A condenser of about 1.7 kg needs a plate at each end that holds its tubes and stands on the chiller's floor. One shape should serve both ends.

Take y forward from the fins' rear edge, z from the floor's underside; the floor is 1.52 mm thick. The fins fill y 0 to 66, z 15 to 219.

Twenty-four copper tubes pass through, in rows at y 11, 33 and 55. Each row has eight, 25.4 apart, from z 22; the middle row sits 12.7 higher. They are 7.94 mm when pushed in, then expanded to 8.28.

M5 studs stand at y −48 and −12: 12.5 mm inside the fin pack's left end, 14 mm outside its right end. Their nuts go on from above, with the fins in place.

Limits: a beam's foot at y −56, the floor's front rim at y 68, an electrical tray at z 229. The refrigerant condenses at up to 57 °C. 3,000 a year.

The tubes themselves fasten this plate. Its 24 holes are 8.2 mm: a tube slides in with 0.26 mm to spare, and grips when it is expanded to 8.28. No clamp or weld is needed.

The plate is 1.52 mm galvanised steel, laser-cut, with one foot folded 22 mm to the right. At the right end the foot points away from the fins, at the left end under them, so the same piece fits both.

Under the fins no nut could be reached. The foot therefore runs back to y −55, and both its 5.5 mm holes lie behind the fins, open from above. Over this tail the upright part continues as a strip up to z 14, which makes the tail an angle instead of a limp tongue. The tail stops 1 mm short of the beam's foot. If it ran on to y −56 there would be no gap, and a beam welded slightly too far forward would keep the plate off the floor. The shorter tail still has 4.25 mm of steel behind the rear hole.

The plate covers the tube field from y −4 to 65 and rises to z 229, where the tray rests on one of the two.

CAD program (OpenSCAD, mm):

```openscad
// End plate. The fins' rear edge is at y = 476 here; x starts at the plate's left face, z at the floor's underside.

$fn = 96;

T_BASE = 1.52;
BEND = 1.5;
K_BASE = BEND + T_BASE;
CLEAR_M5 = 5.5;
TUBE_PITCH = 25.4;
FIN_HOLE = 8.2;
ROW_PITCH = TUBE_PITCH * sin(60);
ROWS = [for (row = [0:2]) [for (i = [0:7])
    [487 + ROW_PITCH * row, 22 + TUBE_PITCH * (i + row % 2 / 2)]]];  // y and z, from the rear row on
FIN_CORNERS = [[476, 15], [542, 219]];
Z_TRAY = 229;
PLATE_FOOT = [[14, 428], [14, 464]];
FOOT_WIDTH = 22;
STRIP_TOP = 14;

y0 = PLATE_FOOT[0][1] - 7;  // 1 short of the beam's foot
y1 = FIN_CORNERS[1][0] - 1;

// A square with its corner at the origin rounded.
module rounded_corner(size, r) {
    hull() {
        translate([r, r]) circle(r);
        translate([r, 0]) square([size - r, size]);
        translate([0, r]) square([size, size - r]);
    }
}

// A right-angle bend and its two legs, with the sharp outer corner at the origin.
module flange(width, height, t) {
    size = 2 * max(width, height);
    intersection() {
        difference() {
            rounded_corner(size, BEND + t);
            translate([t, t]) rounded_corner(size, BEND);
        }
        square([width, height]);
    }
}

module pierce(d) {
    cylinder(d = d, h = 14, center = true);
}

difference() {
    union() {
        translate([0, FIN_CORNERS[0][0] - 4, T_BASE + K_BASE])
            cube([T_BASE, y1 - FIN_CORNERS[0][0] + 4, Z_TRAY - T_BASE - K_BASE]);
        translate([0, y1, T_BASE])
            rotate([90, 0, 0])
                linear_extrude(y1 - y0)
                    flange(FOOT_WIDTH, STRIP_TOP - T_BASE, T_BASE);
    }
    for (row = ROWS, p = row)
        translate([0, p[0], p[1]]) rotate([0, 90, 0]) pierce(FIN_HOLE);
    for (p = PLATE_FOOT)
        translate(p) pierce(CLEAR_M5);
}
```
